- Seals a steel connector plate against the machined back of a robot's cast base, to IP54.
- Datum: centre of the opening in the base, which is 182 x 104 mm with 8 mm corners.
- The plate is 212 x 132 mm with 6 mm corners, on the same centre, and 4 mm thick.
- Six M5 screws pass through at 96 mm left, 10 mm right and 96 mm right of centre, seen from behind, each 59 mm above and below.
- The plate should settle 1.2 mm off the base.
- Dust, splashes, traces of grease.
- 600 a year; renewed whenever the plate has been off.

Grease near the joint points to nitrile rubber. A sheet of 1.5 mm, squeezed by a fifth, gives the 1.2 mm gap and takes up small errors in a 4 mm plate held by only six screws.

The gasket follows the plate outside and the opening inside. This leaves a band 14 mm wide above and below, and 15 mm at the sides. The 5.5 mm screw holes lie in the middle of the upper and lower bands, with 4.2 mm of rubber on either side, so the seal runs unbroken inside the screws.

A steel-rule die cuts outline, opening and holes in one stroke. It costs little and gives every spare the same shape.

The part in OpenSCAD (millimetres):

```openscad
// Connector gasket, with the centre of the opening at the origin. It is drawn as seen from the base: +x is left as seen from behind.

$fn = 96;

CLEARANCE = [[3, 3.4], [4, 4.5], [5, 5.5], [6, 6.6], [8, 9], [10, 11], [12, 13.5], [16, 18]];
BOX_WIDTH = 214;
BOX_HEIGHT = 136;
BOX_MOUTH = [182, 104];
GASKET_SHEET = 1.5;
BOX_SCREWS = [for (y = [-96, -10, 96], side = [-1, 1]) [y, side * 59]];

module rounded_rectangle(size, r) {
    offset(r = r)
        square([size[0] - 2 * r, size[1] - 2 * r], center = true);
}

module gasket() {
    linear_extrude(height = GASKET_SHEET)
        difference() {
            rounded_rectangle([BOX_WIDTH - 2, BOX_HEIGHT - 4], 6);
            rounded_rectangle(BOX_MOUTH, 8);
            for (p = BOX_SCREWS)
                translate(p)
                    circle(d = lookup(5, CLEARANCE));
        }
}

gasket();
```
